Four of these bolts lock the door of a wafer pod and pull it onto its seal. Distances are from the drive's axis toward the door's edge, depths from the door's face, all as locked. A link moves the bolt 10 mm by a rod, 5 x 3 mm, lying at depths 9 to 12 and ending in a cross pin 2.8 mm thick and 9.6 mm long, 98 mm out at depth 10.5. The door has a throat 10.4 mm wide, from 138.2 to 139.4 mm out, open from depth 8.8 to 15.05; a ramp 3 mm long and 1 mm high leads up to its rear side from within. The door's edge is at 153.5 mm. Beyond it, from 154.1 to 164 mm, the frame has a pocket 27 mm wide, from depth 8 to 17.5. The bolt must enter without rubbing, then press on the pocket's front wall with about 30 N, and withdraw inside the edge. It also earths the door. 80,000 a year.

A plain sliding bolt would scrape along the pocket while loaded. I make it a lever that rocks on the link's pin, moulded in carbon-filled PEEK to slide dry and conduct.

The bolt is 10 mm wide and 6 mm thick. Past a heel 139.4 mm out, the nose is cranked 1 mm toward the door's face. For most of the stroke the cranked part lies in the throat, which holds the nose back, off the wall. In the last 4 mm the heel climbs the ramp, and the nose swings forward by about 1.3 mm and presses.

The nose ends 162.5 mm out with a bevelled front corner. Drawn in by 10 mm, it lies 1 mm inside the door's edge.

The most stressed section, 5.5 mm thick, lies just past the heel. Thirty newtons at the nose, 18.6 mm further out, bend it with 560 N mm. A groove 4 mm wide and up to 3 mm deep cores the back, which leaves 34 mm³ of section modulus there: about 16 MPa. A saddle, open in front, takes the pin.

The part in build123d (millimetres):

```python
"""Latch tip. Its nose goes into the pocket without touching; in the last 4 of the stroke its heel climbs into the throat, and rocks the nose against the pocket's wall."""

from build123d import *

PLAY = 0.2
CUT = Mode.SUBTRACT
POCKET_Z = 8
SEAT = 2.5
SKIN = 3
ROD_W = 5
TIP_PIN = 98
TIP_PIN_D = 3
TIP_W = 10
TIP_Z = 9
TIP_T = 6
TIP_FROM = 90
TIP_TO = 162.5
TIP_BEVEL = 3
CRANK = TIP_Z - POCKET_Z
CRANK_L = 3
HEEL = 139.4

back, socket, nose = TIP_Z + TIP_T, TIP_PIN + 2.5, HEEL + CRANK_L
with BuildPart() as tip:
    with BuildSketch(Plane.YZ):
        Polygon((TIP_FROM, TIP_Z), (HEEL + 1.5, TIP_Z), (nose + 1.5, POCKET_Z), (TIP_TO - TIP_BEVEL, POCKET_Z), (TIP_TO, POCKET_Z + 1.5),
                (TIP_TO, back - CRANK), (nose, back - CRANK), (HEEL, back), (TIP_FROM, back), align=None)
        with Locations((TIP_PIN, TIP_Z)):
            SlotOverall(2 * TIP_PIN_D, TIP_PIN_D, rotation=90, mode=CUT)
    extrude(amount=TIP_W / 2, both=True)
    with Locations((0, socket, TIP_Z)):
        Box(ROD_W + 2 * PLAY, 20, SKIN + 2 * PLAY, align=(Align.CENTER, Align.MAX, Align.MIN), mode=CUT)
    with Locations((0, socket + SEAT, back)):
        Box(ROD_W - 1, TIP_TO - TIP_BEVEL - socket - SEAT, SKIN, align=(Align.CENTER, Align.MIN, Align.MAX), mode=CUT)

result = tip.part
```
